- Holds the fibre plug that closes the mouth of an 1100 °C furnace, and passes the door springs' force to it.
- Datum: the plug's centre and its flat back face, with depth counted towards the chamber.
- Plug: soft board, 218 mm square with sharp back edges. Its sealing face is at depth 46.5 mm and must stay clear of steel.
- Four spring brackets, one at the middle of each side. Their flat legs lie 112 mm from the centre and reach to depth 28.5 mm. Each has two 3.5 x 22 mm tapping screws, 26 mm apart, at depth 16.5 mm, which go on into the plug.
- Load: 85 N in all from the springs, with the door shut.
- Behind the plug a heat shield lies at depth -24 mm. The tray moves 3 mm towards it, and air must rise between them.
- The tray reaches about 140 °C.
- 400 a year.

Soft fibre board cannot take the springs at four points, so a steel tray spreads their force over the plug's back. It is laser-cut and bent from 1.5 mm sheet, with a powder coat that stands 140 °C.

The tray is 224 mm square outside. That leaves 1.5 mm round the plug, just enough for the board's sharp back edges to clear the inner bend radius and lie flat on the bottom.

The four flanges are 30 mm high, so they back the full leg of each bracket. They end 18 mm short of the sealing face, and only fibre touches the hot mouth.

Each side has two 2.8 mm pilot holes. One screw joins bracket, tray and plug: it bites in the steel and runs 17.5 mm into the board. The springs load each of the eight with 85 / 8 = 11 N.

With the door shut, 24 - 1.5 - 3 = 19.5 mm of air remains in front of the shield.

The part in CadQuery (millimetres):

```python
"""Plug tray. The plug's centre is at X = Z = 0 and its back face at Y = -23.5; depth runs along +Y."""

import cadquery as cq

T, R = 1.5, 1.5  # thickness, inner bend radius
BEND, SEAM = T + R, 0.2
PILOT = 2.8
TRAY = 112
TRAY_Y = -25
TRAY_D = 30
BRACKET_PITCH = 26

FLAT = TRAY - BEND  # half width of the floor between the bends
RIM = TRAY_Y + TRAY_D
WALL_H = TRAY_D - BEND
WALL_Y = RIM - WALL_H / 2

# floor with two opposite flanges bent up
channel = (
    cq.Workplane("XY")
    .moveTo(-TRAY, RIM)
    .lineTo(-TRAY, TRAY_Y + BEND)
    .tangentArcPoint((BEND, -BEND))
    .lineTo(FLAT, TRAY_Y)
    .tangentArcPoint((BEND, BEND))
    .lineTo(TRAY, RIM)
    .lineTo(TRAY - T, RIM)
    .lineTo(TRAY - T, TRAY_Y + BEND)
    .tangentArcPoint((-R, -R))
    .lineTo(-FLAT, TRAY_Y + T)
    .tangentArcPoint((-R, R))
    .lineTo(-TRAY + T, RIM)
    .close()
    .extrude(FLAT, both=True)
)
tray = channel.union(channel.rotate((0, 0, 0), (0, 1, 0), 90))

# the side flanges cover the ends of the other two, with a seam between them
side = cq.Workplane("XY").box(T, WALL_H, 2 * TRAY)
end = cq.Workplane("XY").box(2 * (TRAY - T - SEAM), WALL_H, T)
for s in (-1, 1):
    tray = tray.union(side.translate((s * (TRAY - T / 2), WALL_Y, 0)))
    tray = tray.union(end.translate((0, WALL_Y, s * (TRAY - T / 2))))

# pilot holes for the bracket screws, through all four flanges
screws = (
    cq.Workplane("XY")
    .pushPoints([(s * BRACKET_PITCH / 2, TRAY_Y + 18) for s in (-1, 1)])
    .circle(PILOT / 2)
    .extrude(TRAY + T, both=True)
)
tray = tray.cut(screws).cut(screws.rotate((0, 0, 0), (0, 1, 0), 90))

result = tray
```
